On the side of a robot's forearm, this box leads an air hose and a signal cable out toward the tool. It sits on a flat face with four M4 threads, 96 mm apart along the arm and 74 across, over a cable opening and a foam gasket 1.2 mm thick when squeezed, and a neighbouring hatch begins 28 mm ahead of the front threads. Both outlets are M12x1 fittings with 14 mm hexagons that point forward along the arm and reach 18 mm in; everything is hosed daily to IP67, and the yearly need is 1,200.

Fittings that point along the arm need a wall standing upright on the seat, thick enough for threads. Sand-cast A356 gives that wall and the hollow behind it in one piece.

The box is 116 mm long, 88 wide and only 25 high, so that it catches little. Its front wall is about 10 mm thick and gives the M12x1 threads some ten turns. It ends 10 mm ahead of the front screws, well short of the hatch.

The two outlets lie 26 mm apart, which leaves 12 mm between the flats of their hexagons for a spanner. They sit 12 mm above the seat. The roof is 4 mm thick, and the back slopes down toward the elbow.

Each M4 screw clamps 7 mm of rim. The pockets for the heads are open to the side, so water drains from them. The seat, the front face, the holes and the pockets are machined; the rest stays as cast, under paint.

The part in CadQuery (millimetres):

```python
"""Outlet box.

X points forward along the arm, from the elbow's axis, and Y out of the forearm's side, from its middle.
The flat face lies at Y = 78 and the box's seat at Y = 79.2; the rear threads are at X = 398, the front ones at X = 494.
"""

import math
import cadquery as cq

STOCK = 3
GASKET_GAP = 1.2
CLEARANCE = {3: 3.4, 4: 4.5, 5: 5.5, 6: 6.6, 8: 9, 10: 11, 12: 13.5, 16: 18}
FOREARM_SIDE = 78
OUTLET_BOX = [(398, -34, 10), (497, -34, 10), (497, 34, 10), (398, 34, 10)]
OUTLET_CROWN, OUTLET_TOP, OUTLET_FRONT = [(426, -29, 8), (498, -29, 8), (498, 29, 8), (426, 29, 8)], 104, 504
OUTLET_SCREWS, OUTLET_PORTS = [(x, z) for x in (398, 494) for z in (-37, 37)], [(91, 13), (91, -13)]


def grown(circles, by):
    return [(u, v, r + by) for u, v, r in circles]


def outline(circles, y):
    """The band round four equal circles at the corners of a rectangle, at height y."""
    (x0, z0, r), (x1, z1, _) = circles[0], circles[2]
    k = r * math.sqrt(0.5)
    return (
        cq.Workplane("XZ", origin=(0, y, 0))
        .moveTo(x0 - r, z0)
        .threePointArc((x0 - k, z0 - k), (x0, z0 - r))
        .lineTo(x1, z0 - r)
        .threePointArc((x1 + k, z0 - k), (x1 + r, z0))
        .lineTo(x1 + r, z1)
        .threePointArc((x1 + k, z1 + k), (x1, z1 + r))
        .lineTo(x0, z1 + r)
        .threePointArc((x0 - k, z1 + k), (x0 - r, z1))
        .close()
        .val()
    )


def drum(sections, edge):
    """A boss through outlines (circles, y), with its far edge rounded."""
    boss = cq.Solid.makeLoft([outline(circles, y) for circles, y in sections], True)
    return cq.Workplane(obj=boss).faces(">Y").edges().fillet(edge)


def window(circles):
    """The opening inside an oblong cover."""
    middle = sum(c[0] for c in circles) / len(circles)
    return [(x + math.copysign(13, middle - x), z - math.copysign(14, z), r) for x, z, r in circles]


OUTLET_GRIP = 7

seat = FOREARM_SIDE + GASKET_GAP
under = seat - STOCK

box = drum([(OUTLET_BOX, under), (grown(OUTLET_BOX, -0.5), under + 12), (OUTLET_CROWN, OUTLET_TOP)], 3)

hollow = window(OUTLET_BOX)
hollow_crown = [(max(x, OUTLET_CROWN[0][0] + 6), z, r - 1) for x, z, r in hollow]
cavity = drum([(hollow, under), (hollow_crown, OUTLET_TOP - 4)], 3)

# The sealing face and the flat front
faced = (
    cq.Workplane("XY")
    .box(OUTLET_FRONT, 60, 200, centered=(False, False, True))
    .translate((0, seat, 0))
)

# Recessed screw holes
screw_holes = (
    cq.Workplane("XZ", origin=(0, seat, 0))
    .pushPoints(OUTLET_SCREWS)
    .circle(CLEARANCE[4] / 2)
    .extrude(-(OUTLET_GRIP + 2))
)
recesses = (
    cq.Workplane("XZ", origin=(0, seat + OUTLET_GRIP, 0))
    .pushPoints([(x, 1.125 * z) for x, z in OUTLET_SCREWS])
    .slot2D(0.25 * 37 + 9, 9, 90)
    .extrude(-20)
)

# M12 x 1 ports, through the front wall
ports = (
    cq.Workplane("YZ", origin=(OUTLET_FRONT, 0, 0))
    .pushPoints(OUTLET_PORTS)
    .circle(12 / 2)
    .extrude(-16)
)

result = box.cut(cavity).intersect(faced).cut(screw_holes).cut(recesses).cut(ports)
```
